- Hangs one side of a balcony table from an arm that lies on the handrail.
- Datum: the arm's underside, and the front face of the table's frame. The arm is 18 mm wide and 28 mm high, and starts at that face.
- The frame's side post, 25 mm deep, lies alongside. It has two M6 threads, 55 mm apart, on its centre line.
- The table must be adjustable in height over at least 140 mm.
- A bent steel bar, 12 x 5 mm, braces the corner from behind. Its front face is 23 mm behind the datum face, and it reaches 76 mm down. Two 4 x 25 screws go through it, 43 and 67 mm down.
- One side may carry everything: 200 N of weight, and 25 Nm that opens the corner.
- The corner has to hold even when old glue has failed.
- Outdoors, 20,000 a year, two to a table.

The upright has to offer several heights and keep its strength at the corner. I use an oiled acacia strip, 275 x 25 x 18 mm. Five 6.5 mm holes, 55 mm apart, take the two bolts in four positions, a range of 165 mm. The end holes are 27.5 mm from the ends.

A tenon 23 mm long, 15.8 x 9.8 mm, enters the arm. It is set towards the back, which leaves 7 mm of the arm's wood in front of it. The wide shoulder ahead of it presses on the arm while the steel bar pulls, so the corner doesn't depend on glue.

The bar lies in a routed seat, 12.5 mm wide and 2 mm deep. The seat runs 5 mm past the bar's square end, since a cutter leaves round corners. The screw pilots fall between the two upper height holes. At the top hole, seat and hole leave about 1,400 mm³, so 20 Nm there gives 14 MPa without any help from the steel.

The model, in FreeCAD:

```python
"""Upright, lying along x, with the origin in the middle of the strip.

+x is up and +y is the back. The arm's underside is at x = 137.5, the front face of the table's frame at y = -12.5.
"""

import FreeCAD as App
import Part
from FreeCAD import Vector

STOCK = 18  # thickness of most strips
EDGE_R = 2
UPRIGHT_TENON = (23, 16, 10)  # flush with the steel bar's seat; 7 mm of the arm stay ahead of it
GLUE_GAP = 0.2
TENON_R = 2.5  # corners of tenon and mortise
STOUT_PILOT_D = 2.8
STOUT_PILOT_DEPTH = 20.5
FRAME_T = 25
UPRIGHT_L, UPRIGHT_FOOT, HEIGHT_HOLES, HEIGHT_PITCH, HEIGHT_HOLE_D = 275, 314, 5, 55, 6.5
UPRIGHT_Z, ARM_Z = UPRIGHT_FOOT + UPRIGHT_L / 2, UPRIGHT_FOOT + UPRIGHT_L  # the arms' underside lies on the handrail
HEIGHT_XS = [(i - (HEIGHT_HOLES - 1) / 2) * HEIGHT_PITCH for i in range(HEIGHT_HOLES)]
BAR_W = 12
BAR_LEG_L, BAR_LEG_HOLES = 80, (47, 71)  # between the two upper height holes
SEAT_W, SEAT_ROOM = BAR_W + 0.5, 5  # the routed seats run on past each end of a leg
ARM_SEAT_DEPTH, UPRIGHT_SEAT_DEPTH = 4, 2  # the bar is sunk in both pieces; the upright's seat leaves wood for the tenon
BAR_Z = ARM_Z + ARM_SEAT_DEPTH
UPRIGHT_SEAT_AT, UPRIGHT_SEAT_L = BAR_Z - BAR_LEG_L / 2 - UPRIGHT_Z, BAR_LEG_L + 2 * SEAT_ROOM
UPRIGHT_PILOT_XS = [BAR_Z - at - UPRIGHT_Z for at in BAR_LEG_HOLES]
UPRIGHT_TENON_Y = (FRAME_T - UPRIGHT_TENON[1] + GLUE_GAP) / 2 - UPRIGHT_SEAT_DEPTH


def edges_along(shape, axis):
    return [e for e in shape.Edges if abs(e.tangentAt(e.FirstParameter).dot(axis)) > 0.99]


# A moulded strip with its grain along x; the lower end is eased like its edges.
strip = Part.makeBox(UPRIGHT_L, FRAME_T, STOCK, Vector(-UPRIGHT_L / 2, -FRAME_T / 2, -STOCK / 2))
strip = strip.makeFillet(EDGE_R, [e for e in strip.Edges if e.CenterOfMass.x < UPRIGHT_L / 4])

length, width, thickness = UPRIGHT_TENON
tenon = Part.makeBox(
    length,
    width - GLUE_GAP,
    thickness - GLUE_GAP,
    Vector(UPRIGHT_L / 2, UPRIGHT_TENON_Y - (width - GLUE_GAP) / 2, -(thickness - GLUE_GAP) / 2),
)
tenon = tenon.makeFillet(TENON_R, edges_along(tenon, Vector(1, 0, 0)))

height_holes = [Part.makeCylinder(HEIGHT_HOLE_D / 2, 2 * STOCK, Vector(x, 0, -STOCK)) for x in HEIGHT_XS]

seat = Part.makeBox(
    UPRIGHT_SEAT_L,
    UPRIGHT_SEAT_DEPTH,
    SEAT_W,
    Vector(UPRIGHT_SEAT_AT - UPRIGHT_SEAT_L / 2, FRAME_T / 2 - UPRIGHT_SEAT_DEPTH, -SEAT_W / 2),
)
seat = seat.makeFillet(TENON_R, edges_along(seat, Vector(0, 1, 0)))

pilots = [
    Part.makeCylinder(
        STOUT_PILOT_D / 2, STOUT_PILOT_DEPTH, Vector(x, FRAME_T / 2 - UPRIGHT_SEAT_DEPTH, 0), Vector(0, -1, 0)
    )
    for x in UPRIGHT_PILOT_XS
]

upright = strip.fuse(tenon).cut(height_holes).cut(seat).cut(pilots).removeSplitter()

result = upright
Part.show(result)
```
